Two uprights hold a 1 m wide screen in front of the rider on a robot ride. Each starts on top of a 40 mm square aluminium tube and ends under another one, 1065 mm higher and 150 mm further out; a brace meets it 445 mm above its foot, and at 785 mm a support for the screen's lower edge is to be bolted on with an M8 screw. The top is shaken to and fro with about 110 N, the rider's payload shrinks with every kilogram, and 800 are needed a year.

The upright is free from the brace to the top, 620 mm, so 110 N bends it with 68 N m. A 40 × 40 × 4 mm tube in 6061-T6 has 5.9 cm³ and sees 12 MPa, well under the 96 or so left beside the brace's weld. It weighs 1.6 kg and is as wide as the tubes at both ends.

It is the shaking that sets the wall. To and fro, the stress swings through 23 MPa, and a fillet weld on aluminium stands only about 25 for two million swings. A 2 mm wall would bear the load itself and save 0.8 kg a post for the rider, but with 3.4 cm³ its stress would swing through 40 MPa, and it might crack beside the brace after half a million.

It leans outward by 8°, from the frame's width to the screen's. Both saw cuts are therefore made 8° off square and parallel to each other, so the post sits flat below and above without a wedge. Turned half round, the same piece serves the other side.

The only hole, 793 mm along the slope, is reamed to 12 mm through both walls. It takes a steel sleeve, so that the M8 screw of the screen's support doesn't crush the tube.

The model, in build123d:

```python
"""Frame post. It lies along x, with the middle of its foot at the origin.

The frame's sizes below count x up from the robot's flange, y to the side and z ahead of the rider.
"""

import math
from typing import NamedTuple
from build123d import *

PITCH = {3: 0.5, 4: 0.7, 5: 0.8, 6: 1, 8: 1.25, 10: 1.5, 12: 1.75, 16: 2, 20: 2.5, 24: 3}
POINT, JIG_POINT = math.tan(math.radians(20)), math.tan(math.radians(31))  # the cone of a carbide drill and of a large twist drill, per radius
TUBE = 40
TUBE_CORNER = 5
ADAPTER_T = 25
TUBE_WALL = 2
POST_WALL = 4  # the shaking could crack a thinner one beside the brace's weld
FRAME_HALF = 310
FRAME_FRONT = 900
HOOP_HALF = 460
HOOP_X = 1150
REST_X = 850
CRUSH_D = 12


class Holes(NamedTuple):
    """Holes that go in against the plane's normal. kind: drill, notch, flat, ream, bore or tap; depth is the full diameter's, or the thread's."""
    plane: Plane
    spots: list
    d: float
    depth: float
    kind: str = "drill"
    pitch: float = 0
    drilled: float = 0  # a tapped hole's drilled depth, where it goes on
    reach: float = 0  # how high other metal stands beside it
    above: float = 0  # cast skin over the plane

    @property
    def lead(self):
        return self.pitch or PITCH[self.d]

    @property
    def core_d(self):
        return round(self.d - self.lead, 1)

    @property
    def core_depth(self):
        return self.drilled or self.depth + 3 * self.lead


def facing(way, x=0, y=0, z=0):
    """The plane through a point that looks along an axis, such as "-y"."""
    normal = [(way[1] == axis) * (1 if way[0] == "+" else -1) for axis in "xyz"]
    return Plane((x, y, z), x_dir=(0, 1, 0) if way[1] == "x" else (1, 0, 0), z_dir=normal)


def outline(corners):
    """A face from corners (u, v), each with its radius if it is round."""
    with BuildSketch() as sketch:
        add(Face(Wire.make_polygon([corner[:2] for corner in corners])))
        for corner in corners:
            if len(corner) > 2:
                fillet(sketch.vertices().sort_by_distance((*corner[:2], 0))[0], corner[2])
    return sketch.face()


def figure(size, grow=0):
    """A circle, or a rectangle (width, height, corner radius)."""
    with BuildSketch() as sketch:
        if not isinstance(size, tuple):
            Circle(size / 2 + grow)
        elif size[1] == 2 * size[2]:
            SlotOverall(size[0] + 2 * grow, size[1] + 2 * grow)
        else:
            RectangleRounded(size[0] + 2 * grow, size[1] + 2 * grow, size[2] + grow)
    return sketch.face()


def prism(shape, low, high, plane=Plane.XY, mode=Mode.ADD):
    """Extrudes a face, or a figure's size, between two heights over the plane."""
    face = shape if isinstance(shape, Face) else figure(shape)
    return extrude(plane.offset(low) * face, amount=high - low, dir=plane.z_dir, mode=mode)


def turned(profile, plane=Plane.XY, mode=Mode.ADD, arc=360):
    """Revolves corners (r, z) about the plane's normal."""
    return revolve(plane * (Plane.XZ * outline(profile)), Axis(plane.origin, plane.z_dir), arc, mode=mode)


def machine(*features):
    """Cuts seats and holes from the part that is being built."""
    cuts = []
    for f in features:
        if isinstance(f, Holes):
            r = f.d / 2
            profile = [(0, f.above + 1), (r, f.above + 1), (r, -f.depth)]
            if f.kind == "tap":
                profile += [(f.core_d / 2, -f.depth), (f.core_d / 2, -f.core_depth)]
            elif f.kind == "ream":
                profile += [(r - 0.15, -f.depth), (r - 0.15, -f.depth - (1 if f.d <= 25 else 0.5))]
            profile.append((0, profile[-1][1] - (f.kind not in ("flat", "bore")) * profile[-1][0] * (POINT if f.d <= 25 and f.kind != "notch" else JIG_POINT)))
            hole = turned(profile, mode=Mode.PRIVATE)
            cuts += [f.plane * Pos(*spot) * hole for spot in f.spots]
        elif isinstance(f.size, tuple):
            cuts.append(prism(f.size, -f.depth, f.above + 1, f.plane, Mode.PRIVATE))
        else:
            r, top = f.size / 2, f.above + 1
            mouth = [(r, -f.lead), (r + f.lead, 0), (r + f.lead, top)] if f.lead else [(r, top)]
            cuts.append(turned([(f.island / 2, top), (f.island / 2, -f.depth), (r, -f.depth), *mouth], f.plane, Mode.PRIVATE))
    if cuts:
        add(cuts, mode=Mode.SUBTRACT)


CENTRE = [(0, 0)]


class Strut(NamedTuple):
    """A square tube along x between two saw cuts; a cut is the slopes of its plane across y and z."""
    side: float
    length: float
    start: tuple = (0, 0)
    end: tuple = (0, 0)
    place: Location = Location()
    wall: float = TUBE_WALL


def strut(side, a, b, cut_a, cut_b):
    """The tube from a to b that ends on the planes with these normals."""
    along = (Vector(b) - Vector(a)).normalized()
    plane = Plane(a, x_dir=along, z_dir=along.cross(Vector(0, 0, 1).cross(along)))
    slopes = [tuple(-Vector(cut).dot(across) / Vector(cut).dot(along) for across in (plane.y_dir, plane.z_dir)) for cut in (cut_a, cut_b)]
    return Strut(side, (Vector(b) - Vector(a)).length, *slopes, plane.location)


FRAME_TOP, HOOP_UNDER = ADAPTER_T + TUBE, HOOP_X - TUBE / 2
POST = strut(TUBE, (FRAME_TOP, FRAME_HALF, FRAME_FRONT), (HOOP_UNDER, HOOP_HALF, FRAME_FRONT), (1, 0, 0), (1, 0, 0))._replace(wall=POST_WALL)
POST_LEAN = math.degrees(math.atan2(HOOP_HALF - FRAME_HALF, HOOP_UNDER - FRAME_TOP))
REST_AT = (REST_X - FRAME_TOP) / math.cos(math.radians(POST_LEAN))
POST_JIG = [Holes(facing("+z", REST_AT, 0, TUBE / 2), CENTRE, CRUSH_D, TUBE + 2, "ream")]
tube = POST
holes = POST_JIG

with BuildPart() as part:
    with BuildSketch(Plane.YZ.offset(-50)):
        RectangleRounded(tube.side, tube.side, TUBE_CORNER)
        RectangleRounded(tube.side - 2 * tube.wall, tube.side - 2 * tube.wall, TUBE_CORNER - tube.wall, mode=Mode.SUBTRACT)
    extrude(amount=tube.length + 100)
    for x, (across, up), keep in ((0, tube.start, Keep.TOP), (tube.length, tube.end, Keep.BOTTOM)):
        split(bisect_by=Plane((x, 0, 0), z_dir=(1, -across, -up)), keep=keep)
    machine(*holes)

result = part.part
```
